A floor robot of 2.7 kg drives on two wheels, on tiles, wood and rugs, sometimes damp, and must pull itself over 15 mm door sills; this part is the wheel's tread. It goes on an ABS hub 19 mm wide with a radius of 29.7 mm at mid-width and 29.5 mm at its edges, without flanges, whose axle runs 33.5 mm above the floor. A fixed hood leaves 35 mm of radius round the axle, the gearbox stands 11 mm to one side of the wheel's mid-plane and the hood's wall 11.8 mm to the other, each wheel passes up to 0.5 N m, and 120,000 treads are needed a year.

Grip without marking the floor asks for a soft tread, and the flangeless hub asks for one that cannot creep off. I inject TPE round the finished hub, in a grade that bonds to ABS. The bond has little to do: 0.5 N m is 17 N at the rim, over some 3,500 mm².

The tyre is 20 mm wide and 33.5 mm in radius, which leaves 1.5 mm under the hood and 1 mm beside the gearbox. For sills it has two rows of 32 blocks, set half a pitch apart, so that an edge always meets a block soon. The grooves are 1.3 mm deep and about 2 mm wide at the surface, and run out to the tyre's sides, so they release from the mould. At least 2.5 mm of TPE is left under them. A shallow groove of 0.7 mm parts the rows, and the outer edges are bevelled by about 1 mm. The shallow groove runs all round, so it is an undercut for mould halves that meet there and draw off along the axle: the blocks, 3.8 mm of soft TPE on the hub, must give by 0.7 mm, or 18%, to let them go. Its sloping flanks help with that.

CAD program (FreeCAD, mm):

```python
"""Tyre."""

import math
import FreeCAD as App
import Part
from FreeCAD import Vector

TYRE_R = 33.5
TYRE_W = 20
HUB_R = 29.7
TREADS = 32


def turned(profile, angle=0):
    """A profile of (radius, z), revolved about the Z axis from the given angle."""
    points = [Vector(r, 0, z) for r, z in profile]
    face = Part.Face(Part.makePolygon([*points, points[0]]))
    face.rotate(Vector(0, 0, 0), Vector(0, 0, 1), angle)
    return face.revolve(Vector(0, 0, 0), Vector(0, 0, 1), 360)


def rim_profile():
    half = TYRE_W / 2 - 0.5
    return [(HUB_R - 0.2, -half), (HUB_R, 0), (HUB_R - 0.2, half)]


half, base = TYRE_W / 2, TYRE_R - 1.3
inner = base - 1
core = turned([*rim_profile(), (HUB_R - 0.2, half), (inner, half), (inner, 0.5), (TYRE_R - 0.7, 0.5),
               (TYRE_R - 0.7, -0.5), (inner, -0.5), (inner, -half), (HUB_R - 0.2, -half)])

# each tread band starts in the middle of a groove, so that its seam is cut away
bands = []
grooves = []
for side in (1, -1):
    band = [(inner, 0.5), (TYRE_R - 0.7, 0.5), (TYRE_R, 0.9), (TYRE_R, half - 1), (TYRE_R - 0.9, half), (inner, half)]
    bands.append(turned([(r, z * side) for r, z in band], 360 * 0.25 * side / TREADS))

    points = [Vector(x, y, 0.2 * side) for x, y in
              [(base, -0.7), (TYRE_R + 1, -1.3), (TYRE_R + 1, 1.3), (base, 0.7)]]
    groove = Part.Face(Part.makePolygon([*points, points[0]])).extrude(Vector(0, 0, (half + 1 - 0.2) * side))
    for k in range(TREADS):
        grooves.append(groove.rotated(Vector(0, 0, 0), Vector(0, 0, 1), 360 * (k + 0.25 * side) / TREADS))

result = core.multiFuse(bands).cut(grooves).removeSplitter()
Part.show(result)
```
